The floor cabinet under a robot arm needs ties between its near and far steel legs, at top and bottom of both ends, 400 a year in all. Measured from the tie's middle, the legs' faces lie at ±156 mm and are 40 mm wide; on the upper ties rests an oak board, held from below by 4 mm wood screws with 8 mm heads at ±40 mm. One upper tie also meets the edge of the 15 mm steel plate that carries the arm, and in the worst case it takes that plate's whole tilting moment of 282 N m, as bending or as twist.

The tie must fill a 312 mm gap, resist both bending and twist, and let screws up into the wood. A closed square tube does both jobs; an angle or channel of the same weight would twist far more.

I take 40 x 40 x 2 mm tube in S235, flush with the legs and easy to weld. Across the screw holes, 282 N m in bending gives just under 100 MPa. As twist it gives 282,000 / (2 × 38² × 2) = 49 MPa. Both are well below the yield of S235, which is 235 MPa in bending and about 235 / √3 = 136 MPa in shear.

The tube is sawn square to 312 mm. At ±40 mm the upper wall has 5.5 mm holes for the wood screws, with play for the moving oak. The lower wall has 11 mm holes, through which head and driver pass. The bottom ties don't need these holes, but one drawing for all four keeps them from being mixed up.

CAD program (FreeCAD, mm):

```python
"""Cross rail, drawn standing: its length runs along z, with the origin in its middle, and its upper wall faces +y."""

import FreeCAD as App
import Part
from FreeCAD import Vector

CABINET_Y = (-215, 180)
PANEL_T = 1.5
TUBE = 40
RAIL_WALL = 2

LEG_Y = (CABINET_Y[0] + PANEL_T + TUBE / 2, CABINET_Y[1] - PANEL_T - TUBE / 2)
CROSS_RAIL = LEG_Y[1] - LEG_Y[0] - TUBE
TOP_SCREW_Y = (-40, 40)  # close together, so that the wood can move


def rounded_bar(width, radius, z0, z1):
    bar = Part.makeBox(width, width, z1 - z0, Vector(-width / 2, -width / 2, z0))
    return bar.makeFillet(radius, [e for e in bar.Edges if e.BoundBox.ZLength > 1])


def square_tube(wall, z0, z1):
    outside = rounded_bar(TUBE, 1.5 * wall, z0, z1)
    inside = rounded_bar(TUBE - 2 * wall, 0.5 * wall, z0, z1)
    return outside.cut(inside)


def cross_rail_holes():
    """For the wood screws, and below them for their heads."""
    return [
        Part.makeCylinder(d / 2, TUBE, Vector(0, 0, z), Vector(0, side, 0))
        for side, d in ((1, 5.5), (-1, 11))
        for z in TOP_SCREW_Y
    ]


rail = square_tube(RAIL_WALL, -CROSS_RAIL / 2, CROSS_RAIL / 2)
for hole in cross_rail_holes():
    rail = rail.cut(hole)

result = rail
Part.show(result)
```
